Ten contact places on a remote control's circuit board need soft keys above them, 50,000 sets a year, each closing its contact by a carbon pill of 3 × 0.5 mm. With x toward the display and the board's top as zero height, they are at x/y -1/0, -23/±10, -34.5/0 and -34.5/±12.5, and at four points 12.85 mm round -1/0. The shell lies from 2.3 to 4.3 mm, with openings of 12.5 mm diameter, 8.5 × 11.5 mm and 7.5 × 10.5 mm for the first six in that order, the oblong ones with corner radii of 3.25 mm; the last four are worked by hard arrow keys, whose lower edges lie at 1.9 mm and whose hollows are 4.5 mm wide and reach up to 3.8 mm. A rib at x -41 ends at 1.2 mm, and there is room from x -44 to 17 and y ±19.5.

One silicone sheet can carry all ten keys and bring its own return springs. It is 1.2 mm thick, so the shell's rib just holds its edge down on the board.

Round each key the sheet is hollowed from below to a membrane 0.5 mm thick, which gives way under a finger and lifts the key again. The board covers every hollow, and with no way out for the air the round key's travel would squeeze it to about half, so the key would resist the finger and be slow to return. Three straight grooves in the sheet's underside, 2 mm wide and 0.3 mm deep, therefore join the hollows in rows and lead out to its edge toward the display, clear of the shell's rib. The pills stand 0.4 mm above the board, and that is the keys' travel.

Six keys rise through the shell, taper by 2° and stand 1.2 mm proud. Their play all round is 0.29 mm at the shell's underside and 0.36 mm at its top. Under the arrow keys there are only posts, 3.6 mm thick, which end at the keys' inner ceiling.

The sheet is pressed from a weighed charge. The pills lie in pockets of the lower mould half, and the silicone cures onto them, so nobody has to glue ten small pieces.

The model, in CadQuery:

```python
"""Remote keypad. Each key hangs in a membrane 0.5 thick, and is moulded onto a carbon pill that stands 0.4 over the board.

Heights count from the remote control's underside; the board's top is at z = 13.7.
"""

import cadquery as cq

REMOTE_H = 18
DIAL_X, DIAL_R, OK_D = -1, (9.2, 16.5), 12
REMOTE_KEYS = [(-23, -10, 8, 11), (-23, 10, 8, 11), (-34.5, -12.5, 7, 10), (-34.5, 0, 7, 10), (-34.5, 12.5, 7, 10)]
REMOTE_BOARD_Z = 12.5
KEYPAD_Z = REMOTE_BOARD_Z + 1.2
ARROW_Z = 15.6
ARROWS = [(DIAL_X + x * sum(DIAL_R) / 2, y * sum(DIAL_R) / 2) for x, y in ((1, 0), (0, 1), (-1, 0), (0, -1))]
PILLS, PILL, PILL_Z = [key[:2] for key in REMOTE_KEYS] + [(DIAL_X, 0)] + ARROWS, (3, 0.5), KEYPAD_Z + 0.4


def level(z):
    return cq.Workplane("XY", origin=(0, 0, z))


def key_plan(grow):
    sketch = cq.Sketch()
    for x, y, w, h in REMOTE_KEYS:
        sketch = sketch.push([(x, y)]).rect(w + 2 * grow, h + 2 * grow).reset()
    sketch = sketch.vertices().fillet(3 + grow).reset()
    return sketch.push([(DIAL_X, 0)]).circle(OK_D / 2 + grow).reset()


x0, x1 = -42, DIAL_X + DIAL_R[1] + 1
plate = (
    level(KEYPAD_Z)
    .center((x0 + x1) / 2, 0)
    .rect(x1 - x0, 38)
    .extrude(1.2)
    .edges("|Z")
    .fillet(2)
)
keys = level(KEYPAD_Z + 1.2).placeSketch(key_plan(0)).extrude(REMOTE_H - KEYPAD_Z, taper=2)
arrows = level(KEYPAD_Z + 1.2).pushPoints(ARROWS).circle(3.6 / 2).extrude(ARROW_Z + 0.7 - KEYPAD_Z, taper=2)

hollows = level(KEYPAD_Z).placeSketch(key_plan(0.8)).extrude(0.7)
arrow_hollows = level(KEYPAD_Z).pushPoints(ARROWS).circle(6 / 2).extrude(0.7)
# grooves that let the hollows breathe
grooves = level(KEYPAD_Z).pushPoints([(-8.5, y) for y in (-12.5, 0, 12.5)]).rect(52, 2).extrude(0.3)
pills = level(PILL_Z).pushPoints(PILLS).circle(PILL[0] / 2).extrude(PILL[1])

result = (
    plate.union(keys)
    .faces(">Z")
    .edges()
    .fillet(0.8)
    .union(arrows)
    .cut(hollows)
    .cut(arrow_hollows)
    .cut(grooves)
    .cut(pills)
)
```
